At each pole of a rolling cat toy, a steel shaft comes out of the ball and has to be joined to the ring that carries the ball. Please design that joint piece; we use two per toy, 400,000 a year.

Measure along the axle from the ball's centre. The shaft's tip, from 25.2 to 29.2 mm, is 2.2 mm across under a knurl 0.1 mm high, and below that it swells to 2.44 mm at 24.95. The ball's boss is 6.8 mm across and ends at 24.7, with an oil-filled bush flush in its mouth. The cap round the boss is at about 23.1. The ring's seat is a slot 6.2 mm wide and 6.2 mm high, from 26.35 to its back wall at 29.6. The piece is dropped in sideways.

It passes 29 mN m when the motor stalls, and 25 N sideways when the cat pulls the tail. Cat hair must not reach the shaft.

The piece must lock to a knurl, fill a square slot and live with oil. Natural PA6 does all three: it flows into the knurl under the press and bears the bush's oil. It is injection moulded.

The outer end is a 6 mm square from 26.2 to 29.3 mm, which leaves 0.1 mm at each side of the seat and 0.3 mm at its back. A chamfered end and rounded corners help it drop in. The square carries the torque, so no screw or pin is needed.

The bore is just under 2.2 mm and runs right through, with a lead-in on the ball's side. The hub is pressed on until it meets the shaft's swelling, which leaves 0.2 mm between its floor and the boss.

Toward the ball a 10 mm collar reaches back to 23.7 mm. It laps the boss by 1 mm with 0.4 mm of radial gap, so hair has to turn two corners to reach the shaft.

CAD program (CadQuery, mm):

```python
"""Hub. A square for the ring's seat, and a collar that laps the pole's boss to keep hair out. Natural nylon: it flows into the knurl and bears the bushes' oil."""

import math
import cadquery as cq

DRAFT = 1  # degrees, on moulded walls
CORE_DRAFT = 0.6  # degrees, on the square; the bore is straight
PLAY = 0.2  # between moulded pieces that run
PRESS = 0.012  # a light fit that only centres: each pressed piece also has a knurl or a flat, or is trapped at both ends
LEAD_IN = 0.3
ROOT_R = 0.3  # in the inside corners of mouldings
BUSH_BOSS_D = 6.8
POLE_OUTER_Z = 24.7
TIP_D = 2.2  # knurls stand 0.1 over their shank and bite that deep into nylon; on the tips they still pass the bushes. They are drawn smooth
HUB_D, HUB_SQUARE = 10, 6
HUB_Z = 23.7, POLE_OUTER_Z + PLAY, 26.2, 29.3  # collar's edge, its floor, shoulder, end


def turned(*points):
    """A solid of revolution about z through (radius, z) points."""
    return cq.Workplane("XZ").polyline(points).close().revolve(360, (0, 0), (0, 1))


edge, floor, shoulder, end = HUB_Z
slope = math.tan(math.radians(DRAFT))
collar_r = (HUB_D - 0.1) / 2
recess_r = BUSH_BOSS_D / 2 + 2 * PLAY
bore_r = (TIP_D - PRESS) / 2

collar = turned(
    (0, floor),
    (recess_r, floor),
    (recess_r + (floor - edge) * slope, edge),
    (collar_r, edge),
    (collar_r + (shoulder - edge) * slope, shoulder),
    (0, shoulder),
)

square = (
    cq.Workplane("XY", origin=(0, 0, shoulder))
    .placeSketch(cq.Sketch().rect(HUB_SQUARE, HUB_SQUARE).vertices().fillet(1))
    .extrude(end - shoulder, taper=CORE_DRAFT)
    .faces(">Z")
    .edges()
    .chamfer(LEAD_IN)
)

# The bore, with a lead-in at its mouth
bore = turned(
    (0, end),
    (bore_r, end),
    (bore_r, floor + LEAD_IN),
    (bore_r + LEAD_IN / 2, floor),
    (0, floor),
)

# The inside corners are the rim of the collar's floor and the foot of the square
reach = recess_r + 0.2
hub = (
    collar.union(square)
    .edges(
        cq.selectors.BoxSelector(
            (-reach, -reach, floor - 0.1), (reach, reach, shoulder + 0.1), boundingbox=True
        )
    )
    .fillet(ROOT_R)
    .cut(bore)
)

result = hub
```
